- Ballast in the floor of a robotic desk lamp that may not be clamped down.
- The lamp tips about an edge 76.5 mm from its centre. The stretched arm overturns with 1.4 N·m; the rest of the base rights 0.38 N·m. At least 1.1 times the overturning moment is wanted.
- Datum: lamp centre, underside of this part at z = 0.
- The housing round it has a 146 mm bore. Four housing bosses rest on it at z 15, radius 65, every 90°, each with an M3 thread.
- A servo case hangs down to z 2, filling x ±10 and y −30.3 to 10.1. The leads from a row of plugs hang beside it, to x 25 and between y −21 and 27.
- A converter hangs to z 16.2.
- A rubber foot is stuck to the whole underside, which must be flat.
- Indoors, dry. Ten a year.

The righting moment still missing is 1.4 × 1.1 − 0.38 = 1.16 N·m, or 1.55 kg at 76.5 mm. In a 146 mm bore and 15 mm of height that needs a metal about as heavy as steel.

A disc of 145.4 mm fills the bore with 0.3 mm to spare all round. Less its window it weighs 14,290 mm² × 15 mm × 7.85 g/cm³ = 1.68 kg and rights 1.26 N·m, which brings the lamp to about 1.2 times.

One 38 × 61 mm window, centred at (8, −1), clears the servo by about 1 mm on its close sides and leaves a way for the plugs' leads. The converter keeps 1.2 mm of air.

The outline is laser cut from S235 plate. Four 3.4 mm holes are drilled and countersunk from below, so that the screw heads leave the underside flat. Zinc plating keeps off rust.

The model, in FreeCAD:

```python
"""Weight. The steel floor of the base, as in any arm lamp that stands free; no wire ends on it"""

import math

import FreeCAD as App
import Part
from FreeCAD import Vector


def polar(radius, angle):
    a = math.radians(angle)
    return Vector(radius * math.cos(a), radius * math.sin(a), 0)


M3_CLEAR = 3.4
COUNTERSINK = 6.8
SLIP = 0.3  # play of a printed or laser-cut fit
DOME_BORE_R = 73
WEIGHT_R, WEIGHT_T = DOME_BORE_R - SLIP, 15
WEIGHT_WINDOW, WEIGHT_WINDOW_AT = (38, 61), Vector(8, -1, 0)  # for the slew servo and the plugs' leads
FLOOR_SCREWS = [polar(65, 90 * k) for k in range(4)]

weight = Part.makeCylinder(WEIGHT_R, WEIGHT_T)

width, length = WEIGHT_WINDOW
window = Part.makeBox(width, length, WEIGHT_T, WEIGHT_WINDOW_AT - Vector(width / 2, length / 2, 0))
window = window.makeFillet(1, [e for e in window.Edges if e.BoundBox.ZLength > WEIGHT_T / 2])
weight = weight.cut(window)

# countersunk from below, at 90 degrees
for p in FLOOR_SCREWS:
    hole = Part.makeCylinder(M3_CLEAR / 2, WEIGHT_T, p)
    sink = Part.makeCone(COUNTERSINK / 2, M3_CLEAR / 2, (COUNTERSINK - M3_CLEAR) / 2, p)
    weight = weight.cut(hole).cut(sink)

result = weight
Part.show(result)
```
